- Main link of a robot arm, between shoulder and elbow.
- Each end takes a bonded plug, 100.8 mm across and 40 mm long, with a shoulder of 110 mm diameter that the tube butts on and a 1.2 mm radius in the corner between them. The two shoulders stand 411.8 mm apart.
- A 4 mm dowel, 20 mm from each shoulder, fixes each plug's angle. The joint axes at the two ends must come out parallel.
- Hose clips for 110 mm grip the outside.
- Wires run through the middle.
- Peak load: 330 N·m in bending or twist from the drives, and up to 841 N·m in a sudden stop, before the brake's clutch slips. A 10 kg payload hangs about 975 mm from the tube's middle and should sink less than 0.5 mm through the tube's bending.
- Oil mist and splashes. 50 a year.

Sag matters more than strength here. A drawn 6061-T6 tube, 110 mm across with a 5 mm wall, lets the payload sink about 0.25 mm.

Drawn tube isn't round or true enough to bond in, so both ends are faced and bored to 101 mm. That leaves a 0.1 mm glue line round each plug. A 1 mm chamfer at each mouth makes room for the radius at the plug's root, to within 0.005 mm. The bores go 41 mm deep, 1 mm past the plug, then taper into the drawn bore over 3 mm to avoid a sharp step. In the remaining 4.5 mm wall 841 N·m of bending gives about 22 MPa, and roughly three times that beside the dowel hole, where the metal yields at about 240 MPa. In twist the glue carries only 1.3 MPa.

One 4 mm hole is reamed at each end, both on one line and in one jig, because they set the two joint axes parallel.

The part in build123d (millimetres):

```python
"""Upper arm tube."""

import math
from collections import defaultdict
from dataclasses import dataclass
from build123d import *

UPPER_ARM = 612
REBATE = 1.5
CUP_END = 8.5
LEG = 13
SINK_THICK = 2.5
SINK_BOSS = 3
BOARD = 1.6


@dataclass(frozen=True)
class Rear:
    """What sits behind the motor: shaft end, brake, encoders and board."""
    name: str
    bearing: tuple  # bore, outside; sealed on both sides, so the front one keeps the grease from the gap round the axle
    axle: tuple  # bore, outside
    shaft_bore: float
    star: float  # radius over the arms
    posts: float  # radius of the board's screws
    sink: float  # radius of the heat sink plate
    board: float  # radius
    notch: float  # radius at which wires pass the board
    plugs: float  # radius of the plugs
    spring: tuple  # the brake's disc spring: outside, fitted height
    circlip: tuple  # DIN 471: groove, width, lugs, gap
    bridge: float  # radius of the power transistors
    pad: tuple  # their thermal pad

    tail = property(lambda r: r.bearing[0])  # shaft diameter under star and encoder ring
    journal = property(lambda r: r.axle[1] - 1)  # both ends of the axle
    ring_seat = property(lambda r: r.journal - 1)
    motor_track = property(lambda r: r.star - 1.5)
    small_plugs = property(lambda r: r.board - 8)
    land = property(lambda r: r.tail + 5)  # shaft diameter under the seal's lip
    output_track = property(lambda r: r.journal / 2 + 5)


ARM_REAR = Rear("Arm", (25, 37), (13, 18), 19.5, 20, 31, 38, 45, 40, 33, (34, 0.9), (23.9, 3, 4.4, 4.2), 24, (9, 40))
WRIST_REAR = Rear("Wrist", (20, 32), (9, 14), 15, 16, 22, 30, 39, 32, 24.5, (26, 0.55), (19, 2.6, 4, 3.6), 16.5, (7, 24))


@dataclass(frozen=True)
class Size:
    """One size of joint. z is its axis, with the output below and the cap above; the side port lies along +x."""
    name: str
    r: float  # housing
    wall: float
    out: float  # from the port's axis to the output's mating face
    port: float  # from the axis to the port's face
    blend: float
    rim: float  # height of the slanted cap seat on the axis
    slant: float
    top: float
    crown: float  # how far the cap draws in
    cap_screws: tuple  # radius, angles
    flange: tuple  # thickness at the rim and at the hub
    gap: float  # room for the ring screws' heads and washers, and for an open spanner; the band covers it
    ring: tuple  # thread, length, circle, keyhole diameter, twist
    pilot: float  # the port's bore
    gear: tuple  # frame size, outside, length, output face, output bore
    output_screws: tuple  # thread, length, circle, count; with the gear's, class 12.9: their friction holds three times the peak torque
    gear_screws: tuple
    web: tuple  # thickness, bore
    motor: tuple  # outside, stack, over the windings, air gap, rotor bore
    carrier_press: float  # the seal carrier's rim over its seat in the gear: H7/s6, which stays tight in the cold
    rear: Rear
    clutch: tuple  # the disc spring's thickness, free height and force, on the flat of its curve; at friction 0.15 to 0.35 the star slips above the peak torque and below the gear's momentary limit
    torque: tuple  # rated: the motor's lasting torque at 75 % efficiency, within the gear's mean limit; peak: the controller's limit
    limits: tuple  # N m: the motor's lasting torque, the gear's mean and momentary limits
    leads: tuple  # wire size, pitch, amps at the rated torque
    grams: tuple  # gear case, gear output, wave generator, stator, rotor

    mouth = property(lambda j: j.flange[0] + j.gap - j.out)
    gear_face = property(lambda j: j.flange[1] - j.out)
    gear_back = property(lambda j: j.gear_face + j.gear[2])
    web_top = property(lambda j: j.gear_back + j.web[0])
    cup_flange = property(lambda j: j.web_top + j.gear_screws[0] + 1)
    cup_r = property(lambda j: j.cap_screws[0] - 5)  # the motor cup's flange passes between the cap's lands
    pitch_r = property(lambda j: round(j.gear[0] * 1.27))
    cam = property(lambda j: (j.gear_face + 2 * j.output_screws[0] + 3, j.gear_face + 2 * j.output_screws[0] + 3 + j.gear[0] // 2))
    stack = property(lambda j: j.gear_back + 1 + (j.motor[2] - j.motor[1]) / 2)
    winding_top = property(lambda j: j.gear_back + 1 + j.motor[2])
    rear_bearing = property(lambda j: j.winding_top + 1.5)
    deck = property(lambda j: j.rear_bearing + CUP_END)
    board = property(lambda j: j.deck + LEG + SINK_THICK + SINK_BOSS)
    axle_end = property(lambda j: j.board + BOARD + 7.5)
    ring_depth = property(lambda j: j.ring[1] - j.flange[0] + 1.5)


LARGE = Size("Large", r=74.5, wall=5, out=89, port=87, blend=11, rim=56.5, slant=17, top=87, crown=12, cap_screws=(65, (30, 90, 150, 210, 270, 330)),
             flange=(5, 9), gap=6.2, ring=(6, 16, 133, 12, 9), pilot=120, gear=(32, 115, 52, 94, 46), output_screws=(6, 20, 76, 12), gear_screws=(6, 25, 102, 12),
             web=(8, 90), motor=(85, 33, 43, 63, 51), carrier_press=0.09, rear=ARM_REAR, clutch=(0.7, 1.83, 760), torque=(260, 330), limits=(3.45, 281, 841),
             leads=("AWG16", 3, 14.5), grams=(1420, 980, 420, 665, 262))
MIDDLE = Size("Elbow", r=59, wall=4.5, out=66, port=68, blend=8, rim=45.5, slant=17, top=71, crown=10, cap_screws=(51, (60, 180, 300)),
              flange=(3, 7), gap=4, ring=(4, 12, 105, 8.5, 9), pilot=92, gear=(25, 90, 37, 75, 44), output_screws=(5, 16, 60, 12), gear_screws=(4, 20, 82.5, 12),
              web=(6, 74), motor=(70, 23, 31, 51, 40), carrier_press=0.08, rear=ARM_REAR, clutch=(0.55, 1.53, 345), torque=(120, 150), limits=(1.6, 140, 369),
              leads=("AWG18", 2.5, 10.5), grams=(580, 450, 180, 349, 139))
SMALL = Size("Wrist", r=45, wall=4, out=61.5, port=54.2, blend=8, rim=30, slant=23, top=56, crown=7, cap_screws=(37.5, (60, 180, 300)),
             flange=(3, 6), gap=3.2, ring=(3, 10, 79, 6.8, 12), pilot=68, gear=(17, 66, 27, 52, 36), output_screws=(4, 12, 44, 10), gear_screws=(3, 16, 59, 12),
             web=(5, 53), motor=(50, 14, 22, 35, 26), carrier_press=0.06, rear=WRIST_REAR, clutch=(0.4, 1.07, 170), torque=(31, 56), limits=(0.42, 51, 143),
             leads=("AWG22", 1.8, 4.3), grams=(275, 140, 55, 113, 49))
UPPER_TUBE, FORE_TUBE, TUBE_COLLAR = 110, 86, 2
TUBE_WALL, TUBE_BORE, TUBE_LAP = {UPPER_TUBE: 5, FORE_TUBE: 3}, {UPPER_TUBE: 101, FORE_TUBE: 81}, 40  # each end is faced and bored for its plug
TUBE_PIN = 4
TUBE_PIN_AT = 20
TUBE_ENDS = {"Shoulder tube end": (LARGE, UPPER_TUBE, 18), "Elbow tube end": (MIDDLE, UPPER_TUBE, 2),  # joint size, tube, length of the flare
             "Forearm root end": (MIDDLE, FORE_TUBE, 12), "Wrist tube end": (SMALL, FORE_TUBE, 2)}
PITCH = {2.5: 0.45, 3: 0.5, 4: 0.7, 5: 0.8, 6: 1, 8: 1.25, 12: 1, 20: 1.5, 22: 1}
DOWN = (Align.CENTER, Align.CENTER, Align.MAX)
X = Vector(1, 0, 0)


def facing(at, z, x=None):
    return Location(Plane(origin=at, z_dir=z, x_dir=x))


def broken(points):
    """An outline in which each corner (a, b, c) has a chamfer c."""
    out = []
    for before, here, after in zip(points[-1:] + points[:-1], points, points[1:] + points[:1]):
        if len(here) == 2:
            out.append(here)
            continue
        for other in (before, after):
            share = here[2] / math.dist(here[:2], other[:2])
            out.append((here[0] + (other[0] - here[0]) * share, here[1] + (other[1] - here[1]) * share))
    return out


def outline(points, plane=Plane.XY, radius=0):
    points = broken(list(points))
    if sum(a[0] * b[1] - a[1] * b[0] for a, b in zip(points, points[1:] + points[:1])) < 0:
        points.reverse()
    with BuildSketch(plane) as sketch:
        Polygon(*points, align=None)
        if radius:
            fillet(sketch.vertices(), radius)
    return sketch.sketch


def turn(profile, mode=Mode.ADD):
    """Revolves (radius, z) about z."""
    revolve(outline(profile, Plane.XZ), Axis.Z, mode=mode)


@dataclass
class Bore:
    """A hole from `at` along `into`. kind: drill, ream, tap (through), blind (tapped to depth) or flat (a counterbore)."""
    at: Vector
    into: Vector
    d: float
    depth: float
    kind: str = "drill"
    sink: float = 0
    fine: float = 0  # a thread's pitch, if not the usual one

    pitch = property(lambda h: h.fine or PITCH[h.d])
    core_depth = property(lambda h: h.depth + 2.5 * h.pitch)
    seat = property(lambda h: facing(h.at, -h.into))
    floor = property(lambda h: facing(h.at + h.into * h.depth, -h.into))


def bores(places, into, *size, **more):
    return [Bore(Vector(at), into, *size, **more) for at in places]


def drill(holes):
    alike = defaultdict(list)
    for h in holes:
        alike[h.d, h.depth, h.kind, h.sink].append(h)
    for (d, depth, kind, sink), some in alike.items():
        with Locations(*[h.seat for h in some]):
            Cylinder(d / 2, depth, align=DOWN, mode=Mode.SUBTRACT)
            if kind == "blind":
                Cylinder((d - PITCH[d]) / 2, some[0].core_depth, align=DOWN, mode=Mode.SUBTRACT)
            if sink:
                Cone(0, sink / 2, sink / 2, align=DOWN, mode=Mode.SUBTRACT)


def tube_seat(name):
    """From a tube end's mating face to the shoulder that the tube stops on."""
    j, _, flare = TUBE_ENDS[name]
    return j.flange[0] + j.gap + REBATE + TUBE_COLLAR + flare


UPPER_TUBE_LENGTH = UPPER_ARM - LARGE.port - MIDDLE.port - tube_seat("Shoulder tube end") - tube_seat("Elbow tube end")


def tube_pin_holes(tube, length):
    """Reamed in one jig; through them the axes at the link's two ends come out parallel."""
    return bores([(-tube / 2, 0, z) for z in (TUBE_PIN_AT, length - TUBE_PIN_AT)], X, TUBE_PIN, TUBE_WALL[tube] + 0.5, "ream")


def arm_tube_profile(outside, length):
    r, bore, drawn, deep = outside / 2, TUBE_BORE[outside] / 2, outside / 2 - TUBE_WALL[outside], TUBE_LAP + 1
    return [(bore, 0, 1), (r, 0), (r, length), (bore, length, 1), (bore, length - deep), (drawn, length - deep - 3), (drawn, deep + 3), (bore, deep)]


outside = UPPER_TUBE
length = UPPER_TUBE_LENGTH

with BuildPart() as tube:
    turn(arm_tube_profile(outside, length))
    drill(tube_pin_holes(outside, length))

result = tube.part
```
